A spectrophotometer's sample chamber must be dark during a reading and open easily between readings. This is its lid. In mm: x from the middle, y from the front, z from the bench.
- Chamber rim: 127.4 x 262, centred at (-103, 147, 190), rising 14.5° to the rear. Its 3 mm foam seal is to be pressed in by 1.
- Hinge: axis along x at y 285, z 234.5. Two steel arms, 120 apart inside, have M3 threads 33 and 96 in front of the axis, on a line falling 9°.
- Hinge friction is 650 N mm; the lid must stay where it is left.
- Magnets: 6 x 3, in the chamber at x -163 and -43, y 19, tops at z 160.7, sunk 0.8 into bosses on which the closed lid rests. Matching ones 1.6 above pull 3.5 N each.
- Room: x -171 to -35, y 0 to 298, above a front panel that ends at z 161. The outside carries on the arch of the instrument's dark top, which lies between white sides.
- Opening force at the front: 12 N at most.
- Water and ethanol may drip on it.
- 3,000 a year.

Weight decides whether the lid stays put. A 3 mm skin of 136 x 298 mm in PC-ABS weighs about 1.4 N, and 1.4 x 136 mm = 190 N mm about the hinge. The rib and arms bring that to an estimated 280, well under the 650 of friction.

Opening at the front edge, 283 mm from the hinge, takes 7 x 266 / 283 = 6.6 N for the magnets, 2.3 N for friction and 1.0 N for weight: 9.9 N.

The lid is injection moulded in PC-ABS V0. A closed rib follows the chamber's rim and sinks 1 mm into the foam all round. Draft of 0.5° on each face makes its edge 0.8 mm thick in front and 1.9 mm at the back.

The hinge arms lie against the outside of this rib. Cheeks thicken it there to about 3 mm for the screws. Those holes run across the mould's travel and are drilled afterwards.

The model, in FreeCAD:

```python
"""Sample lid."""

import math
import FreeCAD as App
import Part
from FreeCAD import Vector

DEPTH = 501
WALL = 3
GAP = 0.8
DRAFT = 0.6
LEFT, RIGHT, SPLIT = -171, 165, -35  # edges of the dark middle, and the seam beside the lid
SEAM_Z = 161
BEVEL = (6.5, 11)
ARCH_Y = (-25, 50, 125, 200, 300, 400, 510)  # each row below is an x, then the heights at these depths
CROWN = [(-180, 152, 194.5, 225, 240, 243, 242, 236), (SPLIT, 152, 193, 222, 237, 243.5, 243, 237), (175, 153, 186, 214, 227.5, 233.5, 233, 228)]
EDGE = (146, 181, 209, 223, 228.5, 229.5, 225)  # where dark meets white
LID_Y = 298
BIG_BOSS = 8.4


def polar(at, r, angle):
    return at[0] + r * math.cos(math.radians(angle)), at[1] + r * math.sin(math.radians(angle))


def pair(at, reach, angle):
    return [polar(at, reach, angle), polar(at, -reach, angle)]


def tan(angle):
    return math.tan(math.radians(angle))


CELL_X = -103
RIM_AT, RIM_TILT, RIM_L, FOAM, SQUEEZE = (CELL_X, 147, 190), 14.5, 262, 3, 1
RIB_W, RIB_T, RIB_Z, RIB_DRAFT, CHEEK = 118, 0.6, 150, 0.5, 1.1
MAGNETS, MAGNET, MAGNET_Z, MAGNET_SUNK = pair((CELL_X, 19), 60, 0), (6, 3), SEAM_Z + 0.5, 0.8  # 1.6 apart, each pair pulls 3.5 N
HINGE_Y = 285
HINGE_Z = 234.5
LEAF_ANGLE = 9
LEAF_SCREWS = (33, 96)
X, Y, Z = Vector(1, 0, 0), Vector(0, 1, 0), Vector(0, 0, 1)
RIM = App.Placement(Vector(*RIM_AT), App.Rotation(X, RIM_TILT))
# x points to the right, square to the rib's face: out of the right face (1) and into the left one (-1); y runs along the face and z up it
RIB_FACES = {s: App.Placement(Vector(CELL_X + s * ((RIB_W + RIB_T) / 2 + (HINGE_Z - RIB_Z) * tan(RIB_DRAFT)), HINGE_Y, HINGE_Z), App.Rotation(Y, s * RIB_DRAFT)) for s in (-1, 1)}


def peg(at, way, d, length, draft=0):
    """A round boss or hole that narrows along its way by the draft."""
    if draft:
        return Part.makeCone(d / 2, d / 2 - length * tan(draft), length, at, way)
    return Part.makeCylinder(d / 2, length, at, way)


def outline(corners, at, inset=0, radius=0):
    """A level wire through convex corners (u, v) that run counter-clockwise."""
    points, runs = [at + Vector(u, v, 0) for u, v in corners], []
    for k, p in enumerate(points):
        a = (points[k - 1] - p).normalize()
        b = (points[(k + 1) % len(points)] - p).normalize()
        half, middle = a.getAngle(b) / 2, (a + b).normalize()
        p = p + middle * (inset / math.sin(half))
        if radius:
            r = radius - inset
            runs.append([p + a * (r / math.tan(half)), p + middle * (r / math.sin(half) - r), p + b * (r / math.tan(half))])
        else:
            runs.append([p])
    edges = []
    for k, run in enumerate(runs):
        edges.append(Part.LineSegment(runs[k - 1][-1], run[0]).toShape())
        if radius:
            edges.append(Part.Arc(*run).toShape())
    return Part.Wire(edges)


def oblong(w, h):
    return [(u * w / 2, v * h / 2) for u, v in ((-1, -1), (1, -1), (1, 1), (-1, 1))]


def prism(corners, at, length, draft, inset=0, radius=0):
    """An upright prism that narrows by the draft."""
    foot = outline(corners, at, inset, radius)
    top = outline(corners, at + Z * length, inset + length * tan(draft), radius)
    return Part.makeLoft([foot, top], True, True)


def side_prism(corners, x, length):
    """An extrusion along x of the corners (y, z)."""
    points = [Vector(x, y, z) for y, z in corners]
    return Part.Face(Part.makePolygon(points + points[:1])).extrude(X * length)


def skin(rows, drop=0):
    """All between the arched surface through the rows and the ground."""
    wires = []
    for x, *heights in rows:
        arch = [Vector(x, y, z - drop) for y, z in zip(ARCH_Y, heights)]
        curve = Part.BSplineCurve()
        curve.interpolate(Points=arch, Parameters=[float(y) for y in ARCH_Y])
        rest = Part.makePolygon([arch[-1], Vector(x, ARCH_Y[-1], 0), Vector(x, ARCH_Y[0], 0), arch[0]])
        wires.append(Part.Wire([curve.toShape()] + rest.Edges))
    return Part.makeLoft(wires, True, False, False, 8)


def under_edge(drop):
    return skin([(-260, *EDGE), (260, *EDGE)], drop)


def dome(inset):
    """The body of the dark top."""
    plan = [(LEFT + BEVEL[0], 0), (RIGHT - BEVEL[0], 0), (RIGHT + BEVEL[0], 2 * BEVEL[1]), (RIGHT + BEVEL[0], DEPTH + GAP), (LEFT, DEPTH + GAP), (LEFT, BEVEL[1])]
    body = prism(plan, Vector(0, 0, SEAM_Z - 6), 95, DRAFT, inset).common(skin(CROWN, inset * 1.07))
    if not inset:
        body = body.makeFillet(3, [e for e in body.Edges if e.BoundBox.ZMin > SEAM_Z and e.CenterOfMass.y < 2])
    return body


def canopy():
    """The dark top as one shell, before it is parted into lid, top cover and lamp cover top."""
    shell = dome(0).cut(dome(WALL))
    shell = shell.common(Part.makeBox(RIGHT - LEFT + 5, 515, 250 - SEAM_Z - 0.5, Vector(LEFT - 5, -5, SEAM_Z + 0.5)))
    return shell.cut(under_edge(2.5))


LEAF_HOLES = [polar((0, 0), -r, LEAF_ANGLE) for r in LEAF_SCREWS]


def light_rib():
    """The rib that sinks into the lid's seal"""
    ring, foot = oblong(RIB_W, (RIM_L - 8) * math.cos(math.radians(RIM_TILT))), Vector(RIM_AT[0], RIM_AT[1], RIB_Z)
    outside = prism(ring, foot, 100, -RIB_DRAFT, -RIB_T / 2, 8)
    inside = prism(ring, foot, 100, RIB_DRAFT, RIB_T / 2, 8)
    between_cheeks = prism(ring, foot, 100, RIB_DRAFT, RIB_T / 2 + CHEEK, 8)
    cheeks = side_prism([(178, 208), (260, 222.5), (261, 250), (176, 250)], LEFT, 140)  # cheeks for the hinge arms
    rib = outside.cut(between_cheeks).cut(inside.cut(cheeks))
    above_rim = Part.makeBox(200, 320, 150, Vector(-100, -160, FOAM - SQUEEZE))
    return rib.common(above_rim.transformed(RIM.toMatrix()))


def lid_moulding():
    seats = [Vector(x, y, MAGNET_Z) for x, y in MAGNETS]
    bosses = [peg(at, Z, BIG_BOSS, 20, -DRAFT) for at in seats]
    bosses.append(prism(oblong(3, 3), Vector(LEFT + WALL, MAGNETS[1][1], MAGNET_Z + 4), 20, -DRAFT))
    inner = light_rib().multiFuse(bosses)
    for at in seats:
        inner = inner.cut(peg(at, Z, MAGNET[0] + 0.2, MAGNET[1] + MAGNET_SUNK))
        inner = inner.cut(peg(at, Z, 4.5, 20, 0.5))
    inner = inner.common(dome(WALL / 2))
    lid = canopy().fuse(inner).removeSplitter()
    return lid.common(side_prism([(-5, 150), (LID_Y - 0.3, 150), (LID_Y - 1.4, 250), (-5, 250)], SPLIT - GAP / 2 - 145, 145))


result = lid_moulding()
for s, f in RIB_FACES.items():
    for u, v in LEAF_HOLES:
        result = result.cut(peg(f.multVec(Vector(0, u, v)), f.Rotation.multVec(Vector(-s, 0, 0)), 3.3, 4))

Part.show(result)
```
